Each of a small motor's two brushes must be pressed on the commutator as it wears. Take the motor's axis and the brush's mid-plane as datums, with the brush pointing outward at 0 degrees.

1. The brush is 2 mm wide. Its back is 8.6 mm from the axis when new, rounded at 2.5 mm radius, and moves inward by 2.5 mm.
2. Force along the brush: 0.25 to 0.31 N when new, at least 0.18 N when worn.
3. A fixed plastic post stands 7.3 mm from the axis at 45 degrees. It is up to 2.5 mm in diameter, and its foot ends 0.12 mm below the mid-plane.
4. A cover lies 1.6 mm above the mid-plane.
5. The cap's round inner wall is 19.2 mm in diameter.
6. Beside the brush's outer end, the channel walls stop 0.3 mm below the mid-plane.

The yearly need is 8,000.

A compression spring behind the brush would have only about 1 mm between brush and wall. A leg spring on the post puts its working length to one side, and its force falls slowly as the brush wears.

I coil it from 0.25 mm stainless spring wire at 3 mm mean diameter, which leaves 2.75 mm inside for the post. It has about 4.6 turns at 0.28 mm pitch, and its top stays 0.2 mm under the cover. One leg bends round a 0.6 mm radius and lays a straight finger on the brush's rounded back. The other leg bears on the cap's wall, so nothing has to be fastened.

The coil gives about 0.8 N mm per radian. Wound up by 108 degrees, and acting 5.2 mm from the post, it presses with about 0.28 N. A wear of 2.5 mm gives back some 27 degrees and leaves about 0.21 N. The wire bends at about 1,000 MPa, high but normal for hard-drawn wire this thin. The load winds the coil tighter.

CAD program (CadQuery, mm):

```python
"""Brush spring. As fitted, in the brush's frame. Its load winds it tighter."""

import math
import cadquery as cq

CAP_L = 5.7
DRAFT = 1  # degrees
COMMUTATOR_D = 6.4
CAP_FLOOR, CAP_BORE = 2.4, 19.1
BRUSH_H = 3
BRUSH_L = 5.4
BRUSH_CROWN = 2.5
GUIDE_FLOOR = 1.6
POST_CIRCLE = 14.6
POST_ANGLE = 45
SPRING_WIRE = 0.25
SPRING_D = 3
SPRING_PITCH = 0.28
SPRING_COILS = 4
SPRING_LEAN, SPRING_TAIL_ANGLE = 14, -50  # of the finger on a new brush, and of the leg that bears on the cap's wall
FINGER_L, FINGER_PAST, FINGER_R = 2.4, 1, 0.6
Z_FLOOR = CAP_FLOOR - CAP_L
Z_GUIDE = Z_FLOOR + GUIDE_FLOOR
Z_BRUSH = Z_GUIDE + BRUSH_H / 2
BRUSH_BACK = COMMUTATOR_D / 2 + BRUSH_L


def polar(radius, angle):
    return radius * math.cos(math.radians(angle)), radius * math.sin(math.radians(angle))


def heading(angle):
    return cq.Vector(*polar(1, angle))


def lean(depth):
    """How far a drafted wall leans over this depth."""
    return depth * math.tan(math.radians(DRAFT))


def cap_bore(z):
    """The cap's inside diameter at this height."""
    return CAP_BORE + 2 * lean(z - Z_FLOOR)


def spring_run():
    """The spring's centre line in the brush's frame: the finger's tip, the knee's angle, the shank's length, the degrees wound and the tail's length."""
    post, along = heading(POST_ANGLE) * (POST_CIRCLE / 2), SPRING_LEAN + 90
    tip = cq.Vector(BRUSH_BACK - BRUSH_CROWN, 0) + heading(SPRING_LEAN) * (BRUSH_CROWN + SPRING_WIRE / 2) - heading(along) * FINGER_PAST
    across = post - (tip + heading(along) * FINGER_L + heading(along + 90) * FINGER_R)
    shank = math.sqrt(across.Length**2 - (SPRING_D / 2 + FINGER_R) ** 2)
    way = math.degrees(math.atan2(across.y, across.x) + math.atan2(SPRING_D / 2 + FINGER_R, shank))
    wound = 360 * SPRING_COILS + way - SPRING_TAIL_ANGLE
    leaves = post + heading(SPRING_TAIL_ANGLE + 90) * (SPRING_D / 2)
    wall, ahead = (cap_bore(Z_BRUSH + SPRING_PITCH * wound / 360) - SPRING_WIRE) / 2, leaves.dot(heading(SPRING_TAIL_ANGLE))
    return tip, way - along, shank, wound, math.sqrt(wall**2 - leaves.Length**2 + ahead**2) - ahead


tip, knee, shank, wound, tail = spring_run()
post, along, rise, steps = heading(POST_ANGLE) * (POST_CIRCLE / 2), SPRING_LEAN + 90, SPRING_PITCH * wound / 360, 2 * round(wound / 90)

finger_end = tip + heading(along) * FINGER_L
coil = [
    cq.Vector(0, 0, rise * k / steps) + post + heading(along + knee + 90 - wound * k / steps) * (SPRING_D / 2)
    for k in range(steps + 1)
]
bend_end = coil[0] - heading(along + knee) * shank

wire = cq.Wire.assembleEdges(
    [
        cq.Edge.makeLine(tip, finger_end),
        cq.Edge.makeTangentArc(finger_end, heading(along), bend_end),
        cq.Edge.makeLine(bend_end, coil[0]),
        *[cq.Edge.makeThreePointArc(*coil[k:k + 3]) for k in range(0, steps, 2)],
        cq.Edge.makeLine(coil[-1], coil[-1] + heading(SPRING_TAIL_ANGLE) * tail),
    ]
)

result = (
    cq.Workplane(cq.Plane(tip, heading(along + 90), heading(along)))
    .circle(SPRING_WIRE / 2)
    .sweep(wire, transition="transformed")
)
```
